The robot's bumper hangs on a flat ABS plate, 3 mm thick, that slides 10 mm forward and back at four stations. Each station has one piece under the plate and one above it. Make both the same part; that is 24,000 a year.

Datum: the centre of a station, on the sliding plate's underside, with y as the sliding direction. The steel chassis lies 6.0 mm below and offers two M4 threads at x = ±13 mm. Round each thread's axis the plate has a slot 9.2 mm wide and 29.2 mm long along y. Between the slots is a window 8.8 × 40 mm, in which a centring spring lies along y, 8 mm in diameter and 40 mm long.

The pieces guide the plate, keep the spring in, and end the travel. A push of 200 N may reach only two stations, so allow 100 N at each. The plate must slide freely without grease, in floor dust.

A plate that slides dry on dust wants acetal, and 24,000 alike pieces a year pay for a mould.

Each half is 5.8 mm high, which leaves 0.2 mm between its face and the plate. Two posts of 8 mm stand 1.7 mm proud of that face. The posts of both halves meet and form a 3.4 mm gap, so the M4 screws through them clamp post on post and never the plate. The posts run in the slots with 0.6 mm at each side and stop the plate after 10.6 mm. At 50 N a post, 8 × 3 mm of contact sees 2 MPa.

The face measures 42 × 54 mm. A trough of 8.4 mm diameter and 40 mm length takes in 2.3 mm of the spring from this side, and its ends take the spring's force. The back is hollowed to a 2.4 mm plate with a thin rim. Over the trough it is raised by 2 mm, because the trough is 2.5 mm deep.

CAD program (CadQuery, mm):

```python
"""Bumper guide. Half of a guide: z = 0 is its face, 0.2 mm off the sliding plate, and z points away from the plate, so the lower half is turned over. The trough holds the spring."""

import math

import cadquery as cq

BOTH = (-1, 1)
GUIDE_H = 5.8
GUIDE_GAP = 3.4
GUIDE_POST_X = 13
GUIDE_POST_D = 8
BUMPER_SPRING_L = 40
BUMPER_SPRING_D = 8


def rounded(length, width, r):
    """Rectangle with round corners."""
    return cq.Sketch().rect(length, width).vertices().fillet(r)


def bores(places, d, z0, z1):
    """Upright holes at these places."""
    return cq.Workplane("XY", origin=(0, 0, z0)).pushPoints(places).circle(d / 2).extrude(z1 - z0)


posts, plate = [(s * GUIDE_POST_X, 0) for s in BOTH], 2.4

body = cq.Workplane("XY").placeSketch(rounded(42, BUMPER_SPRING_L + 14, 4)).extrude(GUIDE_H, taper=1)
pocket = (
    cq.Workplane(cq.Plane(origin=(0, 0, GUIDE_H), xDir=(1, 0, 0), normal=(0, 0, -1)))
    .placeSketch(rounded(38.4, BUMPER_SPRING_L + 10.4, 2.2))
    .extrude(GUIDE_H - plate, taper=1)
)
rib = (
    cq.Workplane("XY", origin=(0, 0, plate))
    .placeSketch(rounded(BUMPER_SPRING_D + 2, BUMPER_SPRING_L + 4, 1.5))
    .extrude(2, taper=3)
)
lower_posts = (
    cq.Workplane("XY", origin=(0, 0, -GUIDE_GAP / 2))
    .pushPoints(posts)
    .circle(GUIDE_POST_D / 2)
    .extrude(GUIDE_GAP / 2 + 0.5)
)
upper_posts = (
    cq.Workplane("XY", origin=(0, 0, plate))
    .pushPoints(posts)
    .circle(GUIDE_POST_D / 2)
    .extrude(GUIDE_H - plate, taper=math.degrees(math.atan(0.1 / (GUIDE_H - plate))))
)
trough = (
    cq.Workplane("XZ", origin=(0, 0, -GUIDE_GAP / 2))
    .circle(BUMPER_SPRING_D / 2 + 0.2)
    .extrude(BUMPER_SPRING_L / 2, both=True)
)

result = (
    body.cut(pocket)
    .union(rib)
    .union(lower_posts)
    .union(upper_posts)
    .cut(bores(posts, 4.5, -GUIDE_GAP, GUIDE_H))
    .cut(trough)
)
```
